Job: connect two printed tracks electrically, under a moving slider, so that a servo knows its position. 50,000 a year.

Datum: the slider's flat underside, its mid-length and the centreline between the tracks; mm, positive toward the tail.
- Track surfaces lie 0.87 below the underside. Each is 1.1 wide, centred 0.8 either side of the centreline.
- That height may grow by 0.11 through play and print thickness. Both tracks must keep contact, also when the slider rolls slightly.
- The tracks are live from 1.3 to 12.5 along the board. The slider's middle moves between 3.2 and 13.5, stops included.
- Mounting: a flat stud 1.2 × 0.4 at +1.15, to be headed over, and a fence with its face at +1.65.
- The slider is 3.9 long and 2.4 wide; stay within it.
- Light contact force, damp air.

To stay on the live tracks, the contact point must lie between 1.0 and 1.9 mm behind the slider's middle. A leg sloping down at 20.5° from a knee at +0.7 mm touches at −1.57 mm, and its tip turns up so that it slides both ways.

Phosphor bronze, 0.05 mm thick, is springy and conducts well; a progressive die stamps and bends it. Bare bronze tarnishes in damp air, and so light a contact does not reliably break through the film, so the wiper is plated with hard gold over nickel. Slits divide the 2.1 mm width into four fingers of 0.35 mm, two on each track, so a slight roll does not lift a whole side.

The die bends the leg 7° beyond its working shape, or 0.27 mm at the fingers. With 0.11 mm lost, 0.16 mm remains. For a 2.2 mm finger, 3EI × 0.16/L³ gives about 18 mN.

The 1.25 × 0.45 mm hole fits the flat stud with 0.05 mm of play, and the heel lies against the fence.

CAD program (FreeCAD, mm):

```python
"""Wiper. Heights are from the screw's axis, 1.5 above the slider's underside."""

import math
import FreeCAD as App
import Part
from FreeCAD import Vector

AXIS_H = 2.4
SLIDER_L = 3.9
NUT_BOTTOM = -1.5
STUD_Y, STUD_W, STUD_T, STUD_PLAY = 1.15, 1.2, 0.4, 0.05
FENCE_T = 0.3
INK_T = 0.03
WIPER_T, WIPER_W, WIPER_BEND_R = 0.05, 2.1, 0.2
WIPER_HEEL_Y, WIPER_KNEE_Y = SLIDER_L / 2 - FENCE_T, 0.7
WIPER_SLOPE, WIPER_TIP_RISE, WIPER_TIP_L = 20.5, 30, 0.25
FINGER_W, FINGER_GAP, FINGER_ROOT_Y = 0.35, 0.1, 0.5  # two fingers ride on each strip
FINGER_GAP_X = WIPER_W / 2 - FINGER_W - FINGER_GAP / 2
FORK_GAP = WIPER_W - 4 * FINGER_W - 2 * FINGER_GAP
WIPER_SLITS = [(-FINGER_GAP_X, FINGER_GAP), (0, FORK_GAP), (FINGER_GAP_X, FINGER_GAP)]  # x and width
WIPER_DROP = AXIS_H - INK_T + NUT_BOTTOM - WIPER_T
WIPER_LEG_L = (WIPER_DROP - (2 * WIPER_BEND_R + WIPER_T) * (1 - math.cos(math.radians(WIPER_SLOPE)))) / math.sin(math.radians(WIPER_SLOPE))


def along(slope):
    """Direction towards the tip, sloping down by the given degrees."""
    a = math.radians(slope)
    return Vector(0, -math.cos(a), -math.sin(a))


def up(slope):
    """Normal of the strip's upper side at the given slope."""
    a = math.radians(slope)
    return Vector(0, -math.sin(a), math.cos(a))


mid_r, mid_h = WIPER_BEND_R + WIPER_T / 2, NUT_BOTTOM - WIPER_T / 2
knee_centre = Vector(0, WIPER_KNEE_Y, mid_h - mid_r)
leg_end = knee_centre + up(WIPER_SLOPE) * mid_r + along(WIPER_SLOPE) * WIPER_LEG_L
foot_centre = leg_end + up(WIPER_SLOPE) * mid_r


def side(offset):
    """Heel point, edges and tip point of the strip's side at an offset from its middle."""
    heel = Vector(0, WIPER_HEEL_Y, mid_h + offset)
    knee = [knee_centre + up(a) * (mid_r + offset)
            for a in (0, WIPER_SLOPE / 2, WIPER_SLOPE)]
    foot = [foot_centre - up(a) * (mid_r - offset)
            for a in (WIPER_SLOPE, (WIPER_SLOPE - WIPER_TIP_RISE) / 2, -WIPER_TIP_RISE)]
    tip = foot[2] + along(-WIPER_TIP_RISE) * WIPER_TIP_L
    edges = [
        Part.LineSegment(heel, knee[0]).toShape(),
        Part.Arc(*knee).toShape(),
        Part.LineSegment(knee[2], foot[0]).toShape(),
        Part.Arc(*foot).toShape(),
        Part.LineSegment(foot[2], tip).toShape(),
    ]
    return heel, edges, tip


top_heel, top_edges, top_tip = side(WIPER_T / 2)
low_heel, low_edges, low_tip = side(-WIPER_T / 2)
tip_end = Part.LineSegment(top_tip, low_tip).toShape()
heel_end = Part.LineSegment(low_heel, top_heel).toShape()
profile = Part.Face(Part.Wire(top_edges + [tip_end] + low_edges[::-1] + [heel_end]))
profile.translate(Vector(-WIPER_W / 2, 0, 0))
wiper = profile.extrude(Vector(WIPER_W, 0, 0))

cutters = []
for x, width in WIPER_SLITS:
    r = width / 2
    y_start, y_round = FINGER_ROOT_Y - SLIDER_L, FINGER_ROOT_Y - r
    left, right = Vector(x - r, y_round, 0), Vector(x + r, y_round, 0)
    sides = Part.makePolygon([left, Vector(x - r, y_start, 0), Vector(x + r, y_start, 0), right])
    root = Part.Arc(right, Vector(x, FINGER_ROOT_Y, 0), left).toShape()
    slit = Part.Face(Part.Wire(sides.Edges + [root]))
    cutters.append(slit.extrude(Vector(0, 0, -AXIS_H)))

hole_w, hole_t = STUD_W + STUD_PLAY, STUD_T + STUD_PLAY
stud_hole = Part.makeBox(hole_w, hole_t, AXIS_H, Vector(-hole_w / 2, STUD_Y - hole_t / 2, -AXIS_H))
corners = [e for e in stud_hole.Edges if abs(e.Length - AXIS_H) < 1e-6]
cutters.append(stud_hole.makeFillet(STUD_PLAY, corners))

for cutter in cutters:
    wiper = wiper.cut(cutter)

result = wiper
Part.show(result)
```
